- Closes the magnetic circuit round the magnets of a small outrunner motor and holds them against spin. Heights are above the motor's mounting face.
- Fourteen magnets, 20 degrees each, radius 11.15 to 12.18, from 6.3 to 12.8 high; bonded to the ring's inside.
- Stator: 22 across, from 6.7 to 10.7. Field in the air gap about 1.05 T; keep the ring below 1.7 T there.
- Aluminium bell above: rim 27.6 outside, bored 26.2 from 10.5 to 12.1. The ring hangs from it by friction alone.
- The fixed motor base ends at 4.5, 27.2 across.
- Speed up to 25,500 rpm, in damp grass.
- 8,000 a year.

The ring has to conduct flux, so it is mild steel, nickel plated against rust. It is turned from tube in one chucking, which keeps bore and spigot true to each other and wastes little bar.

Half a magnet's flux crosses each wall section. Half the magnet is 1.95 mm wide, so 1.7 T needs 1.05 x 1.95 / 1.7 = 1.2 mm of steel. The bore of 24.4 and outside of 27.2 leave 1.4 mm, at about 1.46 T.

The upper 1.5 mm steps down to 26.27, a press of 0.07 mm in the bell, and the shoulder at 10.5 stops against the bell's rim. The wall there is only 0.94 mm, but nearly all of that step lies above the stator, where less flux passes. It ends at 12.0, so 0.1 mm stays free and the shoulder seats first.

The lower edge at 5.7 runs past the magnets' ends and clears the base by 1.2 mm.

The part in CadQuery (millimetres):

```python
"""Flux ring."""

import cadquery as cq

FLUX_D, FLUX_Z = 27.2, 5.7
FLUX_BORE, FLUX_STEP_D, FLUX_TOP = 24.4, 26.27, 12  # the step is a press fit in the bell
BELL_Z = 10.5
EDGE = 0.3


def turned(*profile):
    """A solid of revolution about Z from points (radius, height)."""
    return cq.Workplane("XZ").polyline(profile).close().revolve(360, (0, 0), (0, 1))


bore, step = FLUX_BORE / 2, FLUX_STEP_D / 2
ring = turned(
    (bore, FLUX_Z),
    (FLUX_D / 2, FLUX_Z),
    (FLUX_D / 2, BELL_Z),
    (step, BELL_Z),
    (step, FLUX_TOP - EDGE),
    (step - EDGE / 2, FLUX_TOP),
    (bore, FLUX_TOP),
)

result = ring
```
